A hydraulic cylinder pulls on a robot's arm to balance its weight. This part closes the rod end of the cylinder, guides the rod, and passes the oil to a block above.

Datum: the shoulder of the cylinder tube, and the rod's axis.

- Tube: M64 × 2 outside thread, reaching 26 mm in from the 70 mm shoulder; next to the shoulder a 61.4 mm relief, 4 mm long, which holds a 3 mm O-ring; 56 mm bore.
- Rod: 28 mm, hard-chromed, moving about 210 mm.
- Oil block: flat underside 40 mm above the axis, oil way at 54 mm, four M8 screws at 40 and 70 mm, 31 mm either side of the axis.
- Pressure gauge: M14 × 1.5, on one side at 50 mm.
- Rubber bellows: 60 mm cuff, clipped on at the front.
- Oil at up to 135 bar; pull 25 kN.
- Up to 30 mm from the datum, accumulators hang 44 mm above the axis.
- Weld spatter and dust outside; no leaks.
- 1,500 a year.

The oil block and the gauge want flats, and the tube and rod want round bores on one axis. Square C45 bar of 80 mm gives both. It is sawn, then turned from each end, and its top face lies at the block's 40 mm without further height.

The tube screws in against its shoulder, over an O-ring in a 66.2 mm counterbore. The counterbore's mouth leaves the thinnest outer wall round the oil, 6.1 mm at the flats. At 135 bar it sees about 75 MPa. The M8 holes come within 5 mm of the flats, but hold no oil.

The O-ring stands about 0.6 mm proud of the counterbore all round, so at a square mouth, screwing the tube in would cut the ring. The mouth therefore has a lead-in at 30° to the axis, 67.8 mm wide and 1.4 mm deep. It ends short of the middle of the ring's cord, which keeps its squeeze, and it leaves the tube's shoulder 1.1 mm to bear on all round.

A 44 mm chamber then leads oil to 12.5 mm ways to the block and the gauge. Ahead of it, in order, are seats for a lined guide bush, a U-ring and a wiper. The bush runs in oil, and dirt meets the wiper first. Elsewhere the bore is 28.3 mm, so the rod touches only the bush and the seals. The front is turned to a 60 mm nose, 14 mm long, for the bellows. The outside is painted, except where the tube's shoulder, the block and the gauge's O-ring seat; those faces stay bare.

The model, in build123d:

```python
"""Gland. x runs forward along the rod's axis and z up; the datum, the tube's shoulder, is at x = 350."""

import math
from functools import cache
from build123d import *

PITCH = {3: 0.5, 4: 0.7, 5: 0.8, 6: 1, 8: 1.25, 10: 1.5, 12: 1.75, 14: 1.5, 16: 2, 18: 1.5, 22: 1.5, 24: 3, 64: 2}  # ISO 261; ports are fine
RING_GROOVE = {2: (2.8, 1.5), 2.5: (3.3, 1.9), 3: (4, 2.3)}
PORT_M = 14
BARREL_M = 64
BARREL_THREAD = 26
GLAND_FROM, GLAND_TO, GLAND_W, GALLERY_X, GALLERY_D, ROD_WAY = 350, 430, 80, 404, 12.5, 28.3
MANIFOLD_FROM = 380
MANIFOLD_SCREWS = [(x, y) for x in (MANIFOLD_FROM + 10, GLAND_TO - 10) for y in (-31, 31)]


def up(z, x=0, y=0):
    return Pos(x, y, z)


def down(z, x=0, y=0):
    return Pos(x, y, z) * Rot(180, 0, 0)


def near(y, x=0, z=0):
    """A frame that looks toward -y; ahead and behind look toward +x and -x."""
    return Pos(x, y, z) * Rot(90, 0, 0)


def ahead(x, y=0, z=0):
    return Pos(x, y, z) * Plane.YZ.location


def behind(x, y=0, z=0):
    return Pos(x, y, z) * Rot(0, 0, 180) * Plane.YZ.location


def spots(frame, points):
    return [frame * Pos(*point) for point in points]


def square(w, h, r=0, x=0, y=0):
    return [(x + i * w / 2, y + j * h / 2, r) for i, j in ((-1, -1), (1, -1), (1, 1), (-1, 1))]


def corners(points):
    """An outline's corners worked out: for each, the point alone, a chamfer's two points, or an arc's start, middle and end."""
    out = []
    for k, point in enumerate(points):
        here, size = Vector(*point[:2]), point[2] if len(point) > 2 else 0
        a, b = ((Vector(*points[i % len(points)][:2]) - here).normalized() for i in (k - 1, k + 1))
        if size > 0:
            half = math.radians(a.get_angle(b)) / 2
            out.append([here + a * size / math.tan(half), here + (a + b).normalized() * (size / math.sin(half) - size), here + b * size / math.tan(half)])
        else:
            out.append([here - a * size, here - b * size] if size else [here])
    return out


def traced(runs, frame=Pos()):
    """A sketch through runs of points: three are an arc, and straight lines join the rest."""
    with BuildSketch(Plane(frame)) as sketch:
        with BuildLine():
            for run, following in zip(runs, runs[1:] + runs[:1]):
                if len(run) == 3:
                    ThreePointArc(*run)
                elif len(run) == 2:
                    Line(*run)
                if (Vector(run[-1]) - Vector(following[0])).length > 1e-6:
                    Line(run[-1], following[0])
        make_face()
    return sketch.sketch


def outline(points, frame=Pos()):
    return traced(corners(points), frame)


def turned(profile, frame=Pos(), mode=Mode.ADD):
    """Revolves (radius, height) corners about the frame's z."""
    revolve(outline(profile, frame * Rot(90, 0, 0)), Axis(frame.position, Plane(frame).z_dir), mode=mode)


def prism(points, frame, height, taper=0, mode=Mode.ADD):
    """Extrudes an outline along the frame's z, or against it; with taper it narrows on the way."""
    if height < 0:
        points, frame = [(x, -y, *corner) for x, y, *corner in points], frame * down(0)
    if sum(a[0] * b[1] - a[1] * b[0] for a, b in zip(points, points[1:] + points[:1])) < 0:
        points = points[::-1]
    extrude(outline(points, frame), abs(height), taper=taper, mode=mode)


def tube(bore, d, z0, z1, edge=0):
    return [(bore / 2, z0, edge if bore else 0), (d / 2, z0, edge), (d / 2, z1, edge), (bore / 2, z1, edge if bore else 0)]


def drilled(places, d, depth, above=0):
    """Holes into the face at each place; above clears what stands over it, as a spot face does."""
    with Locations(*[place * up(above) for place in places]):
        Cylinder(d / 2, depth + above, align=(Align.CENTER, Align.CENTER, Align.MAX), mode=Mode.SUBTRACT)


def tap_drill(m):
    return round(m - PITCH[m] + 0.01, 1)


def tapped(places, m, depth, through=False):
    drilled(places, m, depth)
    if not through:
        drilled(places, tap_drill(m), depth + 3 * PITCH[m])


def ring_recess(bore, cord):
    """Diameter and depth of the counterbore for an O-ring round a stud."""
    return bore + 2 * cord + 0.5, RING_GROOVE[cord][1]


SOCKET_DEPTH, SOCKET_RELIEF = BARREL_THREAD + 6, (BARREL_M + 0.6, BARREL_THREAD, BARREL_THREAD + 6)
GAUGE_PORT = near(-GLAND_W / 2, GALLERY_X - 4)
GLAND_NOSE, GLAND_CHAMBER = (60, 14), (44, 62)  # diameter and length
ROD_GUIDE, ROD_SEAL, ROD_WIPER = (32, 412, 427), (36, 429.5, 435.8), (36, 439, 444)  # ISO 3547, ISO 5597, ISO 6195: diameter, from, to
TUBE_SEAL, TUBE_LEAD = (66.2, 4), (67.8, 1.4)  # diameter and depth: the O-ring's counterbore, and the lead-in at its mouth
PORT_SEAL = (15, 2)
PORT_STUD = 12


def tube_socket(face):
    drilled([face], BARREL_M, SOCKET_DEPTH)
    drilled([face * up(-BARREL_THREAD)], SOCKET_RELIEF[0], SOCKET_DEPTH - BARREL_THREAD)


@cache
def make_gland():
    with BuildPart() as gland:
        prism(square(GLAND_W, GLAND_W), ahead(GLAND_FROM), GLAND_TO - GLAND_FROM)
        turned(tube(0, GLAND_NOSE[0], GLAND_TO - 1, GLAND_TO + GLAND_NOSE[1], -1), ahead(0))
        tube_socket(behind(GLAND_FROM))
        turned([(0, -TUBE_SEAL[1]), (TUBE_SEAL[0] / 2, -TUBE_SEAL[1]), (TUBE_SEAL[0] / 2, -TUBE_LEAD[1]), (TUBE_LEAD[0] / 2, 0), (0, 0)], behind(GLAND_FROM), Mode.SUBTRACT)
        drilled([behind(GLAND_FROM)], *GLAND_CHAMBER)
        drilled([behind(GLAND_FROM)], ROD_WAY, 100)
        for seat in (ROD_GUIDE, ROD_SEAL, ROD_WIPER):
            turned(tube(0, *seat), ahead(0), Mode.SUBTRACT)
        drilled([up(GLAND_W / 2, GALLERY_X)], GALLERY_D, GLAND_W / 2)
        drilled([GAUGE_PORT], PORT_M, PORT_STUD + 3)
        drilled([GAUGE_PORT], *ring_recess(*PORT_SEAL))
        drilled([GAUGE_PORT], GALLERY_D, GLAND_W / 2)
        tapped(spots(up(GLAND_W / 2), MANIFOLD_SCREWS), 8, 16)
    return gland.part


result = make_gland()
```
